Each suction cup of a robot gripper hangs on a slotted plate and gets its vacuum from above. One of these parts goes over the plate and one under it. Together they clamp the plate and pass the air on.

- Plate: 4 mm thick, arm 28 mm wide, slot 10.5 mm.
- A hollow M10 nipple, 34 mm long and coated with sealant, runs through the slot and joins the two parts.
- On the outer end comes either a tube elbow, with 5 mm of M10 thread, or a cup fitting, with 7 mm. Both seal on a flat face with a ring.
- The same part must serve above and below.
- Load: 43 N at each cup, 85 N at worst; the cup must not tilt or slip.
- Hands turn it when the cups are moved.
- At most 50 mm across. With eight to a gripper, 2400 are made a year.

Everything here is round and on one axis, so the part is turned from 6061 bar, tapped M10 right through and anodised.

The part is 40 mm across and its clamping face, inside the chamfer, 38 mm, wider than the plate's arm. A recess 24 mm wide and 5 mm deep keeps the middle off the plate, so the node bears on its rim alone and holds the cup steadily against tilting.

The height follows from the threads. The nipple reaches 15 mm in from the plate: 5 mm of recess and 10 mm of thread. The longer fitting needs 7 mm more. That makes 22 mm, but leaves no gap between nipple and fitting: a nipple that is slightly long, or screwed in slightly too far, holds the fitting off its sealing ring, and the cup leaks. The node is therefore 24 mm high. The 2 mm that stay free are more than a full turn of the nipple, which moves it 1.5 mm, and they add 1 g to each node.

Above its 4 mm rim the body tapers to 18 mm. This saves weight on the arm, and still leaves a flat 3 mm wide round the thread for the fitting's sealing ring. The wide rim gives fingers a grip.

CAD program (CadQuery, mm):

```python
"""Air node. Two of these, on a nipple, clamp an arm of the cup plate."""

import cadquery as cq

NODE_D = 40
NODE_H = 24  # 5 of recess, 10 of nipple, 2 free and 7 of cup fitting
NODE_RECESS = 5

# A half section of (radius, z), revolved.
node = (
    cq.Workplane("XZ")
    .polyline([
        (5, NODE_RECESS),
        (12, NODE_RECESS),
        (12, 0),
        (NODE_D / 2, 0),
        (NODE_D / 2, 4),
        (9, 19),
        (9, NODE_H),
        (5, NODE_H),
    ])
    .close()
    .revolve(360, (0, 0), (0, 1))
)

node = node.edges(cq.selectors.NearestToPointSelector((0, 0, 4))).fillet(2)
node = node.faces("<Z").edges(cq.selectors.RadiusNthSelector(-1)).chamfer(1)
node = node.faces(">Z").edges(cq.selectors.RadiusNthSelector(-1)).chamfer(1)

result = node
```
